A gate on the back of an off-road vehicle carries the spare wheel on a central tower. This part fills the frame to the right of it, carries gear, and gives the tire something to press on.

x is from the tower's centreline, y from the arm's centreline (outward negative), z from the arm's flat top:
- Tower: side at x = 70, front face at y = -85. The tire is drawn against the panel, which must not stand proud of the tower.
- Top tube: 42.4 mm diameter, axis at y = 0, z = 508, straight from x = 70 to 300.
- Side tube: same diameter, upright at x = 594, y = 30, straight up to z = 210.
- Arm: 50 mm wide, below all of this.
- Gear bags hang on 25 mm webbing, rows at 50.8 mm, two straps side by side.
- A can of up to 230 x 130 mm stands behind the panel and must not slide off toward the vehicle.

Outdoors; 1,500 a year.

Everything asked for can hang on one folded sheet, so I use 3 mm S235, laser-cut, with four bends. It is welded to the frame and powder-coated with it.

The face lies with its front at y = -83, 2 mm behind the tower's. It has 27 windows of 52 x 29 mm with 6 mm corners. Two 25 mm straps fit side by side in each, and bars about 22 mm high remain between rows. Toward the tower the face stands 4 mm off, except for two tabs a little over 100 mm long, which confine the weld.

At the top a sloping roof leans back onto the tube and carries three strap slots. At the right a wing reaches back to the side tube, opened by a 144 x 79 mm window. At the bottom the sheet turns in as a floor that rests on the arm and is 147 mm deep inside. It ends in a slotted upstand about 60 mm high, which keeps the can in. These flanges also stiffen the thin face against the tire.

CAD program (FreeCAD, mm):

```python
"""Panel right. x is from the tower's centreline; the arm's centreline lies at y = 33 and its flat top at z = 210."""

from math import cos, degrees, radians, sin, tan

import FreeCAD as App
import Part
from FreeCAD import Vector

THIN = 3
RELIEF = 1
KINK = 423
ARM_H = 100
ARM_Y = 33
ARM_Z = 160
ARM_SWEEP = 10
ARM_TOP = ARM_Z + ARM_H / 2
TOWER_SIDE = 70
HOOP_D = 42.4
HOOP_Z = 718
LEG_RIGHT = 174
PANEL_IN, EAVE, ROOF_LANDS = -47, 683, 28
WINDOW, WINDOW_TOP, ROW_PITCH = (52, 29, 6), 645, 50.8  # 1 in MOLLE webbing
COLUMNS_RIGHT = [116 + 75.5 * i for i in range(4)]
STRAP_SLOT, STRAP_PITCH = (48, 8), 13
WING_X, WING_ZS = 397, (260, 407)
FENCE_Y, FENCE_MID = 100, 222


def polar(radius, angle):
    return Vector(radius * cos(radians(angle)), radius * sin(radians(angle)), 0)


def plane(origin, along, up):
    """Placement with its x along `along` and its y along `up`."""
    return App.Placement(origin, App.Rotation(along, up, along.cross(up), "XYZ"))


ELBOW = Vector(KINK, ARM_Y, 0)
FOOT = ELBOW + polar(LEG_RIGHT, ARM_SWEEP)
RIDGE = (ARM_Y - HOOP_D / 2 * cos(radians(ROOF_LANDS)), HOOP_Z + HOOP_D / 2 * sin(radians(ROOF_LANDS)))
ROOF = plane(Vector(0, PANEL_IN, EAVE), Vector(1, 0, 0), Vector(0, RIDGE[0] - PANEL_IN, RIDGE[1] - EAVE))


def edges_of(loop):
    return list(zip(loop, loop[1:] + loop[:1]))


def normal(loop):
    return sum((a.cross(b) for a, b in edges_of(loop)), Vector()).normalize()


def shared(loops, loop):
    """Where a facet hangs on an earlier one: (that facet, its edge, this facet, its edge). A relief may shorten the edge."""
    return [(i, e, len(loops), k) for i, old in enumerate(loops) for e, (a, b) in enumerate(edges_of(old))
            for k, (c, d) in enumerate(edges_of(loop)) if (a - d).Length + (b - c).Length < 3 * RELIEF][:1]


def polygon_face(points):
    return Part.Face(Part.makePolygon(points + points[:1]))


def folded(facets, metal, t):
    """Base flange and edge flanges: one sheet, bent along each edge that two facets share.
    The facets lie on one skin, with sharp corners; from the first, the metal lies toward `metal`."""
    radius, loops, bends = t, [], []
    for facet in facets:
        loop = [Vector(p) for p in facet]
        if not shared(loops, loop) if loops else normal(loop).dot(metal) < 0:
            loop.reverse()
        bends += shared(loops, loop)
        loops.append(loop)
    normals, arcs = [normal(loop) for loop in loops], []
    for i, e, j, k in bends:
        a, b = edges_of(loops[i])[e]
        along = (b - a).normalize()
        turn = normals[i].getAngle(normals[j]) * (1 if normals[i].cross(normals[j]).dot(along) > 0 else -1)
        reach = radius if turn > 0 else -radius - t
        arcs.append((along, turn, reach))
        for f, n in ((i, e), (j, k)):  # both facets give way to the bend
            loop, inward = loops[f], normals[f].cross(along) * (1 if f == i else -1)
            for at, toward in ((n, n - 1), ((n + 1) % len(loop), (n + 2) % len(loop))):
                way = loop[toward] - loop[at]
                loop[at] = loop[at] + way * (reach * tan(turn / 2) / way.dot(inward))
    bodies = [polygon_face(loop).extrude(n * t) for loop, n in zip(loops, normals)]
    for (i, e, j, k), (along, turn, reach) in zip(bends, arcs):
        (a, b), (d, c), n = edges_of(loops[i])[e], edges_of(loops[j])[k], normals[i]
        a, b = a + along * max((c - a).dot(along), 0), b + along * min((d - b).dot(along), 0)
        centre = a - n * reach
        section = polygon_face([a, b, b + n * t, a + n * t])
        bodies.append(section.revolve(centre, along * turn, degrees(abs(turn))))
    return bodies[0].multiFuse(bodies[1:]).removeSplitter()


def short_edges(part, t):
    return [e for e in part.Edges if abs(e.Length - t) < 1e-3]


def across(part, t, *points):
    """The corners of a blank that lie nearest to these points."""
    short = short_edges(part, t)
    return [min(short, key=lambda e: (e.CenterOfMass - Vector(p)).Length) for p in points]


def at_y(y):
    """Placement in x and z, facing away from the vehicle."""
    return plane(Vector(0, y, 0), Vector(1, 0, 0), Vector(0, 0, 1))


def rounded(points, width, height, radius):
    blocks = [Part.makeBox(width, height, THIN, Vector(x - width / 2, y - height / 2, 0)) for x, y in points]
    return [block.makeFillet(radius, short_edges(block, THIN)) for block in blocks]


def slots(x, y, pitch, length, width):
    """Three slots along x, one above the other, centred on x, y."""
    r, half = width / 2, (length - width) / 2
    outline = Part.Wire([
        Part.LineSegment(Vector(-half, -r, 0), Vector(half, -r, 0)).toShape(),
        Part.Arc(Vector(half, -r, 0), Vector(half + r, 0, 0), Vector(half, r, 0)).toShape(),
        Part.LineSegment(Vector(half, r, 0), Vector(-half, r, 0)).toShape(),
        Part.Arc(Vector(-half, r, 0), Vector(-half - r, 0, 0), Vector(-half, -r, 0)).toShape(),
    ])
    slot = Part.Face(outline).extrude(Vector(0, 0, THIN))
    return [slot.translated(Vector(x, y + i * pitch, 0)) for i in (-1, 0, 1)]


def placed(shapes, placement):
    tool = Part.makeCompound(shapes)
    tool.Placement = placement
    return tool


def on_panel(points):
    return [Vector(x, PANEL_IN, z) for x, z in points]


def flange(a, b, x, y):
    """The upright flange from the edge a-b to the line at x, y."""
    return [a, b, (x, y, b.z), (x, y, a.z)]


def roof(a, b):
    return [a, b, (b.x, *RIDGE), (a.x, *RIDGE)]


def row_z(row):
    return WINDOW_TOP - row * ROW_PITCH


tab, edge, floor, right = TOWER_SIDE, TOWER_SIDE + 4, ARM_TOP + THIN, 306
tabs = [(x, z) for high, low in ((605, 502), (408, 303)) for x, z in ((edge, high), (tab, high), (tab, low), (edge, low))]
face = on_panel([(edge, floor), (348, floor), (348, 250), (WING_X, WING_ZS[0]), (WING_X, WING_ZS[1]), (right, 480), (right, EAVE), (edge, EAVE), *tabs])
fold = [(x, FENCE_Y, floor) for x in (edge + 30, 348)]
fence = [*fold, (348, FENCE_Y, floor + 12), (358, FENCE_Y, floor + 18), (328, FENCE_Y, 280), (edge + 30, FENCE_Y, 272)]
landing = Vector(FOOT.x, FOOT.y - HOOP_D / 2, face[3].z)
wing = plane(face[3], landing - face[3], Vector(0, 0, 1))

panel = folded(
    [face, roof(face[7], face[6]), flange(face[3], face[4], landing.x, landing.y), [face[0], face[1], *fold[::-1]], fence],
    Vector(0, -1, 0),
    THIN,
)
panel = panel.makeFillet(40, across(panel, THIN, face[5]))
panel = panel.makeFillet(12, across(panel, THIN, face[2], *fence[4:]))

windows = [(x, row_z(row)) for x in COLUMNS_RIGHT for row in range(8) if x < right or row > 4]
panel = panel.cut(placed(rounded(windows, *WINDOW), at_y(PANEL_IN)))
panel = panel.cut(placed(slots(196, 29, STRAP_PITCH, *STRAP_SLOT), ROOF))
panel = panel.cut(placed(rounded([(108, 73)], 144, 79, 20), wing))
panel = panel.cut(placed(slots(FENCE_MID, 248, STRAP_PITCH - 2, *STRAP_SLOT), at_y(FENCE_Y + THIN)))
fence_windows = [(FENCE_MID - 67, 248), (FENCE_MID + 67, 248)]
panel = panel.cut(placed(rounded(fence_windows, 72, 28, WINDOW[2]), at_y(FENCE_Y + THIN)))

result = panel
Part.show(result)
```
